A crossbar joining two parallel rods slides along a fixed guide, which keeps it from tilting. This part is the bearing between bar and guide.

- Guide: hardened, chromed steel rod, 11.11 mm in diameter.
- Seat: a 16.00 mm hole through the aluminium crossbar, which is 37 mm thick. Neither end may stand out, as the bar's front face is a stop.
- Motion: 205 mm strokes, about ten double strokes a minute, all day.
- Load: a tilting moment of 34 Nm in normal work and 85 Nm when the machine is blocked. Size it as if the guide carried all of this.
- Surroundings: under a guard, lightly greased, away from the food.
- 300 are needed each year.

Tilt loads the two ends of the bearing, so length matters most. At 36 mm it uses nearly all of the bar and can sit 0.5 mm below each face. The peak pressure, 6M / (d × L²), is then 6 × 34,000 / (11.1 × 36²) = 14 MPa in normal work and 35 MPa when blocked. Phosphor bronze stands this on a hard chromed rod at such low speed.

It is turned from bar in one chucking, so bore and outside run true. The outside is 16.04 mm, a press fit in the 16 mm hole, with a 0.5 mm lead-in at one end. The bore is 11.2 mm, 0.09 mm over the rod. Pressing in can close it by up to 0.04 mm, which still leaves 0.05 mm for grease and for small errors in alignment. The wall is 2.4 mm.

CAD program (CadQuery, mm):

```python
"""Yoke bush."""

import cadquery as cq

YOKE_T = 37
YOKE_BUSH = 16
CLOSE_HOLE = 11.2

bore = CLOSE_HOLE
d = YOKE_BUSH + 0.04
length = YOKE_T - 1

result = (
    cq.Workplane("XY")
    .circle(d / 2)
    .circle(bore / 2)
    .extrude(length)
    .faces(">Z")
    .edges(cq.selectors.RadiusNthSelector(-1))
    .chamfer(0.5)
)
```
